Inside a 220 V controller, a low-voltage control board hangs above the mains switch's terminals. A wire end that slips off them must not touch the board.

Datum: middle of the case, x across, y towards the rear, at the board's underside.
- Board 94 mm wide; its front edge is at y = -41.5 outside x = ±35 and at y = -33 between.
- Two board screws at (±40.5, -37.5), heads 5.7 mm across, must clamp the board itself.
- The mains terminals below reach back to y = -25.5. The leads pushed onto them are 38 to 70 mm long.
- The front plate's inner face is at y = -50. An earth lead 2.3 mm thick comes down from the roof just behind it, from about x = 30 to 42.
- An outlet socket in that plate stands higher than the board's underside. There it spans about x = 22 to 33 and reaches back to y = -41.5.
- An earth nut hangs from the roof at (0, -37), ending above the board's underside; it needs covering too.
- It must not feed a fire. Annual quantity: 3,000.

Flame-retardant polycarbonate film, 0.4 mm thick, insulates and is stiff enough to reach past the board's edge unsupported. It is die cut flat, with adhesive only where it lies on the board.

It runs the board's full 94 mm width and back to y = -17.5, 8 mm behind the last terminal. At the front the middle stops at y = -40.5. That reaches the earth nut's front edge and leaves 1 mm to the outlet socket and 9.5 mm to the plate, where the earth lead starts down.

The two ears go further, to y = -44, to leave 3.25 mm of film round the screw holes; the lead still has 6 mm to pass. These holes are 6.5 mm across. The heads pass through them with 0.4 mm to spare all round, so they locate the film but bear on the board. Film under a head would creep and loosen the screw. Corners have a 1 mm radius.

The film alone does not keep every slipped wire end off the board: on a lead of 38 to 70 mm, the end can swing past the film's back edge and touch the bare board there. The film can't lie further back, because the lamps' pins stand 1.4 mm out of the board's underside from y = -16 on. So the wiring's designer is asked for a cable tie round the switch's four leads, no more than 10 mm behind their receptacles. The leads still in place then hold a slipped one.

The receptacles are about 21 mm long and start at y = -34.5, so the tie is at y = -3.5 at the furthest, 14 mm behind the film's edge. A slipped receptacle's open end is then 31 mm from the tie. Even with the lead bent aside by 60°, that end stays 31 x cos 60° = 15.5 mm in front of the tie, still 1.5 mm under the film. The board is safe only with film and tie together; the tie belongs to the wiring, so the model below is of the film.

The model, in OpenSCAD:

```openscad
// Barrier, the way up that it is fitted. z = 0 is the film's underside; its top, at z = 0.4, lies against the board's underside.

$fn = 96;

STANDOFF_X = 40.5;
ROOF_STANDOFFS = [for (x = [-STANDOFF_X, STANDOFF_X]) [x, -37.5]];
BOARD_R = 1;
BAY_WIDTH = 70;  // between the two ears
BARRIER = [94, -44, -40.5];  // width, ears, front; between mains terminals and control board
BARRIER_BACK = -17.5;  // just in front of the lamps' pins; a tie round the switch's leads keeps a slipped end under the film
BARRIER_T = 0.4;
BARRIER_HOLE = 6.5;  // round the heads of two board screws, which locate the film without squeezing it
eps = 0.1;

// The corners of an outline with an ear at each end of its front edge.
function eared(width, ears, front, back) =
    let (half = [[BAY_WIDTH / 2, front], [BAY_WIDTH / 2, ears], [width / 2, ears], [width / 2, back]])
    concat(half, [for (i = [3:-1:0]) [-half[i][0], half[i][1]]]);

// Rounds the inner corners, then the outer ones.
module rounded(r) {
    offset(r = r) offset(delta = -r)
        offset(r = -r) offset(delta = r)
            children();
}

difference() {
    linear_extrude(BARRIER_T)
        rounded(BOARD_R)
            polygon(eared(BARRIER[0], BARRIER[1], BARRIER[2], BARRIER_BACK));

    for (p = ROOF_STANDOFFS)
        translate([p[0], p[1], -eps])
            cylinder(d = BARRIER_HOLE, h = BARRIER_T + 2 * eps);
}
```
